If a robot's elbow runs past its range, this block is struck and must give way so that nothing else breaks. It rides on the upper arm, 69 mm from the elbow's axis, on a flat seat with an M3 thread 7 mm deep under its middle. A lug on the arm backs it, 20 mm behind the face that is struck. The striker is the end of a steel arc between radii of 62 and 76.5 mm, which reaches to 1 mm above the seat. The reducer's case, which carries the arc and turns with it, lies 13 mm above the seat. The block must take the drive's peak of 500 N m unmarked, and in a runaway absorb 64 J while the drive and the weight beyond the elbow, about 90 N m, still push. It is replaced afterwards, on site, with the elbow slung and taken off the arm, since the case covers its screw. Each arm has two, one for each direction, so 120 are needed a year.

The block needs a metal that yields early and evenly, without cracking. Soft 3003-H14 aluminium does. It is cut by laser from 10 mm plate and drilled, so a spare costs little.

It is 14 mm wide, 20 mm long and 10 mm high. The width stays within the striker's, and the height leaves 3 mm under the case for the metal to swell.

At peak torque the force is 500 / 0.069 = 7.2 kN. Through the section at the screw hole, about 103 mm², that is 70 MPa, well below yield. In a runaway, 4 mm of crush must absorb 64 J plus the drive's 500 × 0.004 / 0.069 = 29 J and the weight's 90 × 0.004 / 0.069 = 5 J, or about 25 kN on average. The figure is still to be tested.

One countersunk M3 screw only holds the block in place; the lug takes the blow. In a runaway, though, the screw's hole moves about 2 mm toward the lug and has only 0.2 mm of play, so the screw bends or shears. It is replaced with the block, and its thread in the arm is checked. The 1.5 mm corner radii have no part in this.

CAD program (CadQuery, mm):

```python
"""Elbow crush block."""

import cadquery as cq

CLEARANCE = {3: 3.4, 4: 4.5, 5: 5.5, 6: 6.6, 8: 9, 10: 11, 12: 13.5, 16: 17.5, 20: 22}
SUNK_HEAD = {3: (6.72, 2)}  # ISO 10642: head, key
CRUSH = (14, 20)
CRUSH_HIGH = 10
CRUSH_CORNER = 1.5

crush = (
    cq.Workplane("XY")
    .box(*CRUSH, CRUSH_HIGH, centered=(True, True, False))
    .edges("|Z")
    .fillet(CRUSH_CORNER)
    .faces(">Z")
    .workplane(origin=(0, 0, CRUSH_HIGH))
    .cskHole(CLEARANCE[3], SUNK_HEAD[3][0], 90)
)

result = crush
```
